- Closes the left of a bench chiller's cabinet and forms its left front post. 2,000 a year.
- Other apparatus stands hard against it, so its outer face has to be free of vents and screw heads.
- Datum: x left from the centreline, y back from the front, z up from the ground.
- Base: underside at z 41, edge at x 138.5; fixed at x 128, y 110 and 280.
- Rear panel: outer face at y 379, edge at x 137.75; fixed at x 132.5, z 86 and 404.
- Inner roof: top face at z 453; fixed at x 129, y 60.
- Lid: lower edge at z 455, outer face at x 140.
- Front louvres end at x 118.5. The upright that carries them starts behind the post, at y 8.5.
- Every fixing is an M3 nut pressed into the neighbour.
- A foot 31 mm across stands at x 115, y 27. A castor with a 26 mm flange sits at x 115, y 347.
- The whole chiller may weigh 30 kg. The panel is wiped with 70% ethanol.

Nothing may stand out from the outer face, so every screw goes through a fold: two in the bottom flange, two in the rear lap and one in the top flange, which the lid hides.

The panel is 1 mm steel DC01, laser-cut, folded and powder-coated. Folds on all four edges stiffen it. A 1.5 mm sheet would add 0.18 m² x 0.5 mm x 7,850 kg/m³ = 0.7 kg.

At the front the sheet turns in to make a post 21 mm wide, which ends 0.5 mm from the louvres, and then runs back to 8 mm depth. The rear lap is 13 mm wide. The bottom flange is 19 mm wide, but over two lengths of about 75 mm it is cut back to 6.5 mm. That leaves at least 3 mm beside the foot and 5.5 mm beside the castor's flange. The top stops at z 454, 1 mm below the lid.

CAD program (CadQuery, mm):

```python
"""Left side. Side panel, folded round into a front post and a rear lap.

x counts to the right here, against the brief, so this side lies at negative x.
"""

import cadquery as cq

HALF = 140
DEPTH = 380
BOTTOM = 40
THIN = 1                          # sheet; every inside radius is one thickness
SIDE_TOP = 454
POST = -119                       # inner edge of the front post
POST_RETURN, REAR_LAP = 8, 13
CHEEK_BACK = 50
BASE_Z = BOTTOM + THIN
REAR_OUT = DEPTH - THIN
CLEARANCE = 3.4


def block(a, b):
    """A box between two opposite corners, a being the lower one."""
    size = [q - p for p, q in zip(a, b)]
    return cq.Workplane("XY", origin=a).box(*size, centered=False)


# side panel with the front post and the rear lap
side = (
    block((-HALF, 0, BOTTOM), (POST, DEPTH, SIDE_TOP))
    .edges("|Z and (<X or <Y)").fillet(2 * THIN)
    .cut(
        block((-HALF + THIN, THIN, BOTTOM), (POST - THIN, REAR_OUT, SIDE_TOP))
        .edges("|Z and (<X or <Y)").fillet(THIN)
    )
    .cut(block((-HALF + REAR_LAP, POST_RETURN, BOTTOM), (POST + 1, DEPTH + 1, SIDE_TOP)))
)
for z in (BOTTOM, SIDE_TOP - 2):    # corner reliefs
    side = side.cut(block((-HALF - 1, -1, z), (-HALF + 2, DEPTH + 1, z + 2)))

# lower and upper flanges
flanges = (
    block((-HALF, 2.5, BOTTOM), (-121, DEPTH - 2.5, SIDE_TOP))
    .edges("|Y and <X").fillet(2 * THIN)
    .cut(
        block((-HALF + THIN, 2.5, BASE_Z), (-120, DEPTH - 2.5, SIDE_TOP - THIN))
        .edges("|Y and <X").fillet(THIN)
    )
    .cut(block((-123, 2, SIDE_TOP - 2), (-120, DEPTH - 2, SIDE_TOP + 1)))
)
for y in (2, DEPTH - 77):           # the lower flange passes foot and castor
    flanges = flanges.cut(block((-133.5, y, BOTTOM - 1), (-120.5, y + 75, BASE_Z + 1)))
side = side.union(flanges)

# fixing holes: base, inner roof (carrier), rear panel
base_holes = (
    cq.Workplane("XY", origin=(0, 0, BOTTOM - 1))
    .pushPoints([(-128, y) for y in (110, 280)])
    .circle(CLEARANCE / 2)
    .extrude(THIN + 2)
)
carrier_hole = (
    cq.Workplane("XY", origin=(-129, CHEEK_BACK + 10, SIDE_TOP - THIN - 1))
    .circle(CLEARANCE / 2)
    .extrude(THIN + 2)
)
rear_holes = (
    cq.Workplane("XZ", origin=(0, DEPTH + 1, 0))
    .pushPoints([(-132.5, z) for z in (86, 404)])
    .circle(CLEARANCE / 2)
    .extrude(THIN + 2)
)

result = side.cut(base_holes).cut(carrier_hole).cut(rear_holes)
```
